- Push rod of an electric lift cylinder, between the piston and a screwed-in rod end. Datum: the seat in the piston, heights upward.
- Piston: a set screw bears on the rod at 2.5; female thread M33 x 1.5 from 5 to 18.
- Bush and wiper: for a 35 f7 rod. When parked, the wiper's lip is at 335; an overrun takes the rod 4 mm deeper.
- Inside, a screw turns with a steady ring of 24.6 mm and reaches up to 305.
- Rod end: pilot 27.45 x 3.2 mm, then a 23.5 mm neck, then male M27 x 1.5 from 11 to 23 below its collar. An M4 set screw must lock it on the neck and stay outside the wiper.
- Load 5,000 N, push or pull. Dust outside, no lubrication at the bush.
- 1,200 a year.

A dry bush and a wiper need a hard, smooth surface, and the screw needs a hollow rod. Piston-rod bar in C45, 35 mm f7 with a 25 mm bore, is sold ground and hard chromed. Only the ends are turned, with collets that spare the chrome.

The foot has a plain nose, 30.7 mm across and 5 mm long, for the piston's set screw, then M33 x 1.5 and a run-out groove. The nose and groove are the weakest section: 5,000 / 249 mm² = 20 MPa.

The head has a 27.5 mm mouth, 11 mm deep, that centres the rod end, with M27 x 1.5 below it.

The rod is 347 mm long, so 12 mm stand above the parked wiper lip. The locking screw's hole is 5.5 mm below the top and countersunk to 4.6 mm. Its lower edge is 4.2 mm above the lip, so it stays outside even after the 4 mm overrun.

The part in OpenSCAD (millimetres):

```openscad
// Rod.

$fn = 96;
eps = 0.01;

RELIEF = 3;  // width of the run-out grooves of the M33 and M27 threads
BLOCK_H = 32;
BLOCK_SPIGOT = 6;
ROD_SIZE = 35;
ROD_PLAY = 0.08;  // the mean play of an f7 rod in the fitted bush
BUSH_BORE = ROD_SIZE + ROD_PLAY / 2;
REAR_BUFFER_H = 12;
SEAT_H = 3;
REAR_BUFFER_Z = BLOCK_H + BLOCK_SPIGOT - SEAT_H;
NUT_FLANGE_H = 10;
NUT_Z = REAR_BUFFER_Z + REAR_BUFFER_H;
PISTON_Z = NUT_Z + NUT_FLANGE_H;
PISTON_SEAT = 33;
PISTON_NECK = 5;
GRUB_M = 4;
ROD_D = BUSH_BORE - ROD_PLAY;  // hollow piston-rod bar 35 f7, ground and hard chromed as sold
ROD_Z = PISTON_Z + PISTON_SEAT;
ROD_TOP_Z = 437;
ROD_EDGE = 0.4;
ROD_L = ROD_TOP_Z - ROD_Z;
ROD_BORE = 25;
ROD_FOOT_M = 33;
ROD_FOOT_L = 18.5;
ROD_NECK_D = 30.7;
ROD_HEAD_M = 27;
ROD_MOUTH_D = 27.5;
ROD_MOUTH_L = 11;
ROD_HEAD_L = 28;
ROD_GRUB_AT = 5.5;
ROD_GRUB_SINK = 4.6;

// Revolves a section through (diameter, z) points about z.
module revolved(points)
    rotate_extrude()
        polygon([for (p = points) [p[0] / 2, p[1]]]);

// A place at radius r whose z axis points outward.
module radial(angle, r, z)
    rotate([0, 0, angle]) translate([r, 0, z]) rotate([0, 90, 0]) children();

module rod_body()
    revolved([
        [ROD_BORE + 2 * ROD_EDGE, 0],
        [ROD_NECK_D, 0],  // the piston's set screw bears on this nose
        [ROD_NECK_D, PISTON_NECK],
        [ROD_FOOT_M, PISTON_NECK + (ROD_FOOT_M - ROD_NECK_D) / 2],  // lead-in of the thread
        [ROD_FOOT_M, ROD_FOOT_L - RELIEF],  // M33 x 1.5
        [ROD_NECK_D, ROD_FOOT_L - RELIEF],
        [ROD_NECK_D, ROD_FOOT_L],
        [ROD_D - 2 * ROD_EDGE, ROD_FOOT_L],
        [ROD_D, ROD_FOOT_L + ROD_EDGE],
        [ROD_D, ROD_L - ROD_EDGE],
        [ROD_D - 2 * ROD_EDGE, ROD_L],
        [ROD_MOUTH_D + 2 * ROD_EDGE, ROD_L],
        [ROD_MOUTH_D, ROD_L - ROD_EDGE],
        [ROD_MOUTH_D, ROD_L - ROD_MOUTH_L],
        [ROD_HEAD_M, ROD_L - ROD_MOUTH_L],  // M27 x 1.5
        [ROD_HEAD_M, ROD_L - ROD_HEAD_L + RELIEF],
        [ROD_MOUTH_D, ROD_L - ROD_HEAD_L + RELIEF],
        [ROD_MOUTH_D, ROD_L - ROD_HEAD_L],
        [ROD_BORE, ROD_L - ROD_HEAD_L],
        [ROD_BORE, ROD_EDGE],
    ]);

// Countersunk hole for the grub screw, from the surface to the rod's axis.
module grub_hole() {
    translate([0, 0, -ROD_D / 2])
        cylinder(d = GRUB_M, h = ROD_D / 2 + eps);
    translate([0, 0, -ROD_GRUB_SINK / 2])
        cylinder(r1 = 0, r2 = ROD_GRUB_SINK / 2 + eps, h = ROD_GRUB_SINK / 2 + eps);
}

module rod()
    difference() {
        rod_body();
        radial(0, ROD_D / 2, ROD_L - ROD_GRUB_AT) grub_hole();
    }

rod();
```
